One contact per conductor links the bars of two trunking lengths: four a joint, 120,000 a year. It carries 63 A continuously and 3.5 kA for 0.1 s.

Measure from the joint's middle and down from the roof of its moulded pocket, which is 100.7 x 9.5 mm and 14.6 mm deep.
- Bar tips: from 37 mm out, 4.2 mm thick, sides flat from 10.3 mm down. They slide 1.8 mm either way.
- They enter lengthwise, up to 1 mm off line. In service the joint is also pressed on from the front.
- Two 3.2 mm posts, 27.6 mm apart, and a strip 3.9 mm wide and 90 mm long, 2 to 4 mm down, must retain the contact but let it float.
- Spring clips reach over from the roof, 40.5 mm out, and press each side with 20 N.
- Bare earthed steel lies 19.8 mm down, near the middle. Keep 5.5 mm away.

Two fingers toward each bar grip it from both sides. Silvered CuCr1Zr conducts well and keeps its strength when warm; a flat blank is stamped and folded.

Each finger is 9 x 1.2 mm, so a pair has 21.6 mm² and carries 63 / 21.6 = 2.9 A/mm². The fault heats it by about 162² x 2.2e-5 x 0.1 / 0.00345 = 17 K.

Only a 24 mm web joins the sides. It sits between the posts with 0.2 mm at each end, and leaves the fingers free and the clips room above them. From web to clip a finger is 28.5 mm long, with a stiffness of 3 x 125,000 x 1.3 / 28.5³ = 21 N/mm, so 0.1 mm of misfit costs only 2 N of grip.

The straight fingers overlap the bar by 8.5 mm, which outlasts its 1.8 mm slide. Tips flared 19 degrees open to 6.9 mm around a bar. Until one enters, though, the clips hold the fingers against the 3.9 mm strip and the mouth is only 6.6 mm. It then takes a bar (6.6 - 4.2) / 2 = 1.2 mm off line, where 1 mm is needed. With a flare of 15 degrees the mouth would be 6.0 mm and take only 0.9 mm, 0.1 mm short of the need. The tips, 9.1 mm across, still fit the pocket. The lower edges flare too, for fitting from the front, but only beyond 30 mm: at the middle they would come within 5.2 mm of the steel.

The model, in CadQuery:

```python
"""Joint contact. A short channel whose sides run on as two fingers for each length, flared at their tips and lower edges.

x runs along the bars from the joint's middle; z points up, and the pocket's roof is at z = 2.1 (GASKET_SET).
"""

import math

import cadquery as cq

PITCH = 14.5
BAR_T = 3.2
RIDER_T = 0.5
RIDER_W = BAR_T + 2 * RIDER_T
GASKET_SET = 2.1
CONTACT_LENGTH, CONTACT_T, CONTACT_LEG, WEB, WAIST, RELIEF = 91, 1.2, 10.2, 24, 60, 0.6
FINGER_H = CONTACT_LEG - 2 * RELIEF
CONTACT = (CONTACT_T, GASKET_SET - CONTACT_T, [(RIDER_W / 2 - CONTACT_T, -90, CONTACT_T), (CONTACT_LEG, 15, CONTACT_T)], 1.4)
# Flared 19 degrees, the tips take a bar 1 mm off line even while the clips hold the fingers closed.
FINGER = (CONTACT_T, 0, [(CONTACT_LENGTH / 2, 19, CONTACT_T)], 3.7)


def step(at, length, angle):
    """Point at a distance and direction from another."""
    a = math.radians(angle)
    return (at[0] + length * math.cos(a), at[1] + length * math.sin(a))


def bent_section(workplane, t, z, folds, leg):
    """Section of a strip that is folded alike on both sides of its middle."""
    edges = []
    for rise in (0, t):
        at, way, side = (0, z + rise), 0, []
        for flat, angle, radius in folds:
            r = radius + (t - rise if angle > 0 else rise)
            start = step(at, flat, way)
            mid = step(start, 2 * r * math.sin(math.radians(abs(angle) / 4)), way + angle / 4)
            at = step(start, 2 * r * math.sin(math.radians(abs(angle) / 2)), way + angle / 2)
            way += angle
            side += [start, mid, at]
        side.append(step(at, leg, way))
        edges.append([(-x, y) for x, y in reversed(side)] + side)

    lower, upper = edges
    section = workplane.moveTo(*upper[0])
    for edge in (lower, upper[::-1]):
        section = section.lineTo(*edge[0])
        # Each fold is a flat followed by an arc.
        for i in range(1, len(edge) - 1, 3):
            section = section.lineTo(*edge[i]).threePointArc(edge[i + 1], edge[i + 2])
        section = section.lineTo(*edge[-1])
    return section.close()


top = GASKET_SET - 2 * CONTACT_T - RELIEF
contact = bent_section(cq.Workplane("YZ"), *CONTACT).extrude(CONTACT_LENGTH / 2, both=True)
beside_web = (
    cq.Workplane("XY", origin=(0, 0, top))
    .rarray((CONTACT_LENGTH + WEB) / 2, 1, 2, 1)
    .rect((CONTACT_LENGTH - WEB) / 2, PITCH)
    .extrude(FINGER_H)
)
# The waist keeps its distance from the bare steel near the middle.
waist = cq.Workplane("XY", origin=(0, 0, top - FINGER_H)).rect(WAIST, PITCH).extrude(-FINGER_H)
contact = contact.cut(beside_web).cut(waist)

# Strip along x whose ends turn out as lead-ins.
finger = bent_section(
    cq.Workplane("XY", origin=(0, RIDER_W / 2, top - FINGER_H)), *FINGER
).extrude(FINGER_H)

result = contact.union(finger).union(finger.mirror("XZ"))
```
